Heights are from the base plate's top, on the screw axis.

- The block holds the fixed bearings of a ball screw and joins the plate to the barrel.
- Bearings: two, 12 x 32 x 10 mm, back to back, from 10 to 30. Outer rings have a 26 mm bore, 27.2 mm at the pair's end faces; inner rings are 18.4 mm across.
- Retainer from below: flange 49.95 mm, from -2 to 7.5; nose up to 10, pressing on the outer rings; four M4 screws, evenly spaced on a 40 mm circle, reaching up to 14.5.
- Barrel foot at 32: 65 mm square, register 50.5 H7 x 12 mm. Four M5 screws on a 55 mm square pass from the plate into the barrel.
- An O-ring, 58 x 2 mm, seals against the barrel's end face.
- Rear buffer: 27.9 mm across, bore 18 mm, with a bead 28.8 x 1.4 mm at its foot, which stands at 35. The 16 mm screw runs through it.
- Loads: 5,000 N either way on the bearings; about 6,000 N on the buffer.
- 1,200 needed yearly.

Bearing seat, barrel spigot and buffer seat must share one axis, so all are cut in a single block, milled from 70 mm square 6061-T6 bar and anodised black. The throat is bored in the same set-up as the spigot and then probed to line up the bearing seat from the other side.

The body is 66 mm square and 32 mm high. Its spigot, 50.47 x 6 mm, leaves 0.03 mm of play in the register. Pull from the screw lands on the shoulder, where the ring bears between 31.4 and 27.2 mm: 5,000 / 193 mm² = 26 MPa. The 26 mm bore runs on for 1 mm, so the turning inner ring stays clear of the web.

That web is 4 mm thick with an 18 mm throat, so it supports the buffer's whole foot. At 6,000 N its shear is 6,000 / (π x 26 x 4) = 18 MPa. The buffer's bead snaps into a 29 mm undercut. The retainer's recess is 8 mm deep, which leaves 0.5 mm over its flange, so the nose does the clamping.

The part in FreeCAD (millimetres):

```python
"""Bearing block."""

import math
import FreeCAD as App
import Part
from FreeCAD import Vector

EDGE = 0.5  # broken edges and lead-ins
LEAD_IN = 1  # on spigots and threads
CLEAR = {3: 3.4, 4: 4.5, 5: 5.5, 6: 6.6}  # clearance holes
PITCH = {3: 0.5, 4: 0.7, 5: 0.8, 6: 1, 10: 1.5}
TAP_DRILL = {3: 2.5, 4: 3.3, 5: 4.2, 6: 5, 10: 8.5}
REGISTER_D = 50.5
TIE_PITCH, TIE_M = 55, 5  # the four corner screws
END_W, END_R = 66, 5.5
BLOCK_H = 32
SPIGOT_D = REGISTER_D - 0.03
BLOCK_SPIGOT = 6
ORING_D, ORING_CORD = 58, 2  # face seals at both barrel ends
ORING_GROOVE_W, ORING_GROOVE_H = 2.6, 1.5
REAR_SEAT_D = 28
REAR_BUFFER_BORE = 18
SEAT_H = 3
UNDERCUT = 1
UNDERCUT_H = 1.5
THROAT_D, RING_RELIEF = REAR_BUFFER_BORE, 1  # the block's web carries the whole rear buffer, and stands clear of the inner ring
BEARING_D = 32
BEARING_W = 10
OUTER_RING_BORE = 26
BEARING_Z = 10
SHOULDER_Z = BEARING_Z + 2 * BEARING_W
RETAINER_ROOM, RETAINER_DEPTH = 50.5, 8  # its recess in the block; the flange stays 0.5 off the floor, so that the nose clamps
RETAINER_PCD = 40
RETAINER_M = 4
RETAINER_TAP = 8
TIE_HOLES = [(x * TIE_PITCH / 2, y * TIE_PITCH / 2) for x, y in ((1, 1), (-1, 1), (-1, -1), (1, -1))]


def on_circle(d, angles):
    return [(d / 2 * math.cos(math.radians(a)), d / 2 * math.sin(math.radians(a))) for a in angles]


RETAINER_HOLES = on_circle(RETAINER_PCD, (0, 90, 180, 270))


def turned(*points):
    """A solid through (diameter, z) points, revolved about z."""
    corners = [Vector(d / 2, 0, z) for d, z in points]
    face = Part.Face(Part.makePolygon(corners + corners[:1]))
    return face.revolve(Vector(0, 0, 0), Vector(0, 0, 1), 360)


def tapped_hole(m, thread):
    """The room of a blind tapped hole that goes down from z = 0: thread, drilled run-out and drill point."""
    core, drilled = TAP_DRILL[m], thread + 2 * PITCH[m]
    return turned((0, 0), (0, -drilled - 0.3 * core), (core, -drilled), (core, -thread), (m, -thread), (m, 0))


def from_below(shape, points, z):
    """Copies of shape on a face that looks down."""
    flip = App.Rotation(Vector(1, 0, 0), 180)
    return [shape.transformed(App.Placement(Vector(x, y, z), flip).toMatrix()) for x, y in points]


def oring_groove(z):
    """The room of a face seal groove that goes down from z."""
    middle = ORING_D + ORING_CORD
    base = Vector(0, 0, z - ORING_GROOVE_H)
    outer = Part.makeCylinder((middle + ORING_GROOVE_W) / 2, ORING_GROOVE_H, base)
    inner = Part.makeCylinder((middle - ORING_GROOVE_W) / 2, ORING_GROOVE_H, base)
    return outer.cut(inner)


top = BLOCK_H + BLOCK_SPIGOT

block = Part.makeBox(END_W, END_W, BLOCK_H, Vector(-END_W / 2, -END_W / 2, 0))
block = block.makeFillet(END_R, [e for e in block.Edges if abs(e.BoundBox.ZLength - BLOCK_H) < 0.001])

spigot = turned(
    (0, BLOCK_H),
    (SPIGOT_D, BLOCK_H),
    (SPIGOT_D, top - LEAD_IN),
    (SPIGOT_D - 2 * LEAD_IN, top),
    (0, top),
)
block = block.fuse(spigot).removeSplitter()
block = block.cut(oring_groove(BLOCK_H))

bore = turned(
    (0, 0),
    (RETAINER_ROOM + 2 * EDGE, 0),
    (RETAINER_ROOM, EDGE),
    (RETAINER_ROOM, RETAINER_DEPTH),
    (BEARING_D + 2 * EDGE, RETAINER_DEPTH),
    (BEARING_D, RETAINER_DEPTH + EDGE),  # H7, for two 7201
    (BEARING_D, SHOULDER_Z),
    (OUTER_RING_BORE, SHOULDER_Z),
    (OUTER_RING_BORE, SHOULDER_Z + RING_RELIEF),
    (THROAT_D, SHOULDER_Z + RING_RELIEF),
    (THROAT_D, top - SEAT_H),
    (REAR_SEAT_D + UNDERCUT, top - SEAT_H),
    (REAR_SEAT_D + UNDERCUT, top - SEAT_H + UNDERCUT_H),
    (REAR_SEAT_D, top - SEAT_H + UNDERCUT_H),
    (REAR_SEAT_D, top - EDGE),
    (REAR_SEAT_D + 2 * EDGE, top),
    (0, top),
)
block = block.cut(bore)

for x, y in TIE_HOLES:
    block = block.cut(Part.makeCylinder(CLEAR[TIE_M] / 2, BLOCK_H, Vector(x, y, 0)))
for hole in from_below(tapped_hole(RETAINER_M, RETAINER_TAP), RETAINER_HOLES, RETAINER_DEPTH):
    block = block.cut(hole)

result = block
Part.show(result)
```
